The lift motor of a camera pedestal hangs its shaft downward over the deck, and this part holds it there. We build 150 a year.

Datum: motor axis on the deck's top face; the column lies toward +y.
- Motor: 60 mm square flange, 50 mm pilot 3 mm long, four M5 screws from above on a 70 mm circle at 45 degrees. Mass 1.2 kg.
- Shaft: 30 mm below the flange. Its end, flush with the pulley, must stand 2 mm above the deck.
- Pulley: 38.6 mm over the flanges, its top 22 mm above the deck.
- Belt: 36.1 mm wide over both runs, leaving toward +y.
- Deck: M5 screws come up on the same 70 mm circle, through slots along y.
- An earth lug needs an M4 thread on the −x face, 11 mm up.

Peak belt pull is 100 N plus tension, 16 mm above the deck. It must not let the motor lean.

The shaft fixes the height: 30 + 2 = 32 mm. I mill the mount from one 6061-T6 block, 66 × 62 mm in plan, because at 150 a year a casting tool would not pay and the pilot needs machining anyway.

A 46 mm round room, 24 mm high, leaves 3.7 mm round the pulley's flanges. It is open above, where the motor's pilot stays 32 − 3 − 22 = 7 mm off the pulley's top. From the room a 41 mm channel opens toward the column and clears the belt by about 2.5 mm a side. It can hardly be wider: only 1.75 mm remains between it and the M5 holes.

Above, a 50.1 mm bore centres the motor's pilot. The motor and deck screws share four hole positions, tapped 14 mm deep from each end, so the load goes straight down the corners. The belt's 100 N at 16 mm makes 1.6 N m; with another 100 N allowed for tension it is 3.2 N m. The two deck screws farthest from the column, 56 mm from the footing's edge on the column's side, hold that with under 60 N between them, so it is small for a footing 62 mm long.

CAD program (build123d, mm):

```python
"""Motor mount."""

import math
from collections import namedtuple
from build123d import *

LEG_H = 40
LEG_Z = 125
PLATE_T = 10
DOLLY_PLATE_Z = LEG_Z + LEG_H
BASE_PLATE_Z = DOLLY_PLATE_Z + PLATE_T
DECK_Z = BASE_PLATE_Z + PLATE_T  # everything in the foot stands on this face
TUNNEL_H = 24
MOTOR_PILOT = 50
MOTOR_PCD = 70
MOUNT_W, MOUNT_DEEP, MOUNT_H, MOUNT_CORNER = 66, 62, 32, 5
BELT_WAY = 41
PULLEY_ROOM = 46
BOND_Z = 196
UP = (0, 0, 1)
DOWN = (0, 0, -1)
RIGHT = (1, 0, 0)
LOW = (Align.CENTER, Align.CENTER, Align.MIN)
CUT = Mode.SUBTRACT
COARSE = {3: 0.5, 4: 0.7, 5: 0.8, 6: 1, 8: 1.25, 12: 1.75}


def polar(r, angle):
    return (r * math.cos(math.radians(angle)), r * math.sin(math.radians(angle)))


def circle_of(pcd, count=4, start=45):
    return [polar(pcd / 2, start + k * 360 / count) for k in range(count)]


def block(x0, x1, y0, y1, z0, z1, r=0, mode=Mode.ADD):
    """A box with upright corners of radius r."""
    with BuildSketch(Plane.XY.offset(z0)) as outline:
        with Locations(((x0 + x1) / 2, (y0 + y1) / 2)):
            RectangleRounded(x1 - x0, y1 - y0, r) if r else Rectangle(x1 - x0, y1 - y0)
    extrude(outline.sketch, z1 - z0, mode=mode)


def rod(at, along, d, length, mode=Mode.ADD):
    with Locations(Plane(at, z_dir=along)):
        Cylinder(d / 2, length, align=LOW, mode=mode)


def lathe(profile, mode=Mode.ADD):
    """Revolves (radius, z) corners about z."""
    with BuildSketch(Plane.XZ) as section:
        Polygon(*profile, align=None)
    revolve(section.sketch, Axis.Z, mode=mode)


Bore = namedtuple("Bore", "at along d depth pitch sink blind", defaults=(0, 0, False))


def tapped(at, along, size, depth, blind=False, pitch=None):
    return Bore(at, along, size, depth, pitch or COARSE[size], blind=blind)


def drilled_depth(hole):
    """A blind thread is drilled three pitches deeper than it is tapped."""
    return hole.depth + 3 * hole.pitch * hole.blind


def drill(holes):
    for hole in holes:
        r, core, deep = hole.d / 2, (hole.d - hole.pitch) / 2, drilled_depth(hole)
        mouth = [(hole.sink / 2, 0), (r, hole.sink / 2 - r)] if hole.sink else [(r, 0)]
        floor = [(core, hole.depth), (core, deep)] * bool(hole.pitch) + [(0, deep + 0.6 * core)] if hole.blind else [(0, deep)]
        section = Face(Wire.make_polygon([(x, 0, z) for x, z in [(0, 0), *mouth, (r, hole.depth), *floor]]))
        add(Plane(hole.at, z_dir=hole.along) * Solid.revolve(section, 360, Axis.Z), mode=CUT)


MOTOR_HOLES = circle_of(MOTOR_PCD)
MOUNT_HOLES = [tapped((x, y, z), way, 5, 14, True) for x, y in MOTOR_HOLES for z, way in ((0, UP), (MOUNT_H, DOWN))]
MOUNT_EARTH_HOLE = tapped((-MOUNT_W / 2, 0, BOND_Z - DECK_Z), RIGHT, 4, (MOUNT_W - PULLEY_ROOM) / 2 + 0.5)

with BuildPart() as mount:
    block(-MOUNT_W / 2, MOUNT_W / 2, -MOUNT_DEEP / 2, MOUNT_DEEP / 2, 0, MOUNT_H, MOUNT_CORNER)
    block(-BELT_WAY / 2, BELT_WAY / 2, 0, MOUNT_DEEP, 0, TUNNEL_H, 0, CUT)
    rod((0, 0, 0), UP, PULLEY_ROOM, TUNNEL_H, CUT)
    lathe([(0, TUNNEL_H), (MOTOR_PILOT / 2 + 0.05, TUNNEL_H), (MOTOR_PILOT / 2 + 0.05, MOUNT_H - 0.4), (MOTOR_PILOT / 2 + 0.45, MOUNT_H), (0, MOUNT_H)], CUT)
    drill(MOUNT_HOLES + [MOUNT_EARTH_HOLE])

result = mount.part
```
